At the top of a lift shaft, a steel flag must trip an inductive switch on the carrier and so end its slow service run. Each of the four posts carries a flag; the carrier has its switches at two diagonal corners.

Origin: the back of the post's web, level with the top of the gear rack; x into the shaft, y up. The flag fastens to the post's side face, which spans x = 0 to 50 and has M5 threads at (34, 55) and (34, 100). The switch travels up the line x = 100. Its sensing face, 30 mm wide and 28 mm high, passes 6 mm in front of the post's face and senses steel at about 2 mm.

At the hard stop the switch's centre stands at y = 23. It must be over steel at least 15 mm before that, and stay so. The carrier's bearing block rises to y = 0 in the same plane. The trip height has to be adjustable by a few millimetres on site. Make it for 800 a year.

The switch needs steel 2 mm from its face, and 6 mm are free, so the flag is a flat plate 4 mm thick. Laser-cut S355 with powder coating does this without a bend.

Its lower edge lies at y = 2, just above the bearing block's highest point. The switch's centre reaches that edge 21 mm before the hard stop. An arm 30 mm high runs out to x = 131, past the switch's far edge at 115, and keeps the centre covered up to the stop. The arm's end carries a small upright tip.

A leg 32 mm wide goes up the post to y = 125, where both screws hold it. Their holes are upright slots, 22 mm long, which give about 8 mm of adjustment each way. Lowering the flag is limited by the bearing block, so in practice it is set upward from its lowest place, by no more than 6 mm, which keeps the 15 mm before the stop.

CAD program (FreeCAD, mm):

```python
"""Limit flag. X from the post's web into the shaft, Y from the rack's top. It ends the slow service run, which alone may pass the top landing's final limit."""

import FreeCAD as App
import Part
from FreeCAD import Vector

RACK_TOP = 790
POST_Y = 792
FLAG_T, FLAG_BOLTS = 4, [(758, RACK_TOP + 55), (758, RACK_TOP + 100)]
CLEAR = {3: 3.4, 4: 4.5, 5: 5.5, 6: 6.6, 8: 9, 10: 11, 12: 13}


def slot(x, y, length, width):
    """A slot's face, upright along Y and centred at x, y, with its overall length."""
    r = width / 2
    h = length / 2 - r
    return Part.Face(Part.Wire([
        Part.LineSegment(Vector(x + r, y - h, 0), Vector(x + r, y + h, 0)).toShape(),
        Part.Arc(Vector(x + r, y + h, 0), Vector(x, y + h + r, 0), Vector(x - r, y + h, 0)).toShape(),
        Part.LineSegment(Vector(x - r, y + h, 0), Vector(x - r, y - h, 0)).toShape(),
        Part.Arc(Vector(x - r, y - h, 0), Vector(x, y - h - r, 0), Vector(x + r, y - h, 0)).toShape(),
    ]))


corners = [(18, 2), (131, 2), (131, 47), (110, 47), (110, 32), (50, 32), (50, 125), (18, 125)]
outline = Part.makePolygon([Vector(x, y, 0) for x, y in corners + corners[:1]])
flag = Part.Face(outline).extrude(Vector(0, 0, FLAG_T))
flag = flag.makeFillet(5, [e for e in flag.Edges if e.BoundBox.ZLength > FLAG_T / 2])
for y, z in FLAG_BOLTS:
    flag = flag.cut(slot(POST_Y - y, z - RACK_TOP, 22, CLEAR[5]).extrude(Vector(0, 0, FLAG_T)))

result = flag
Part.show(result)
```
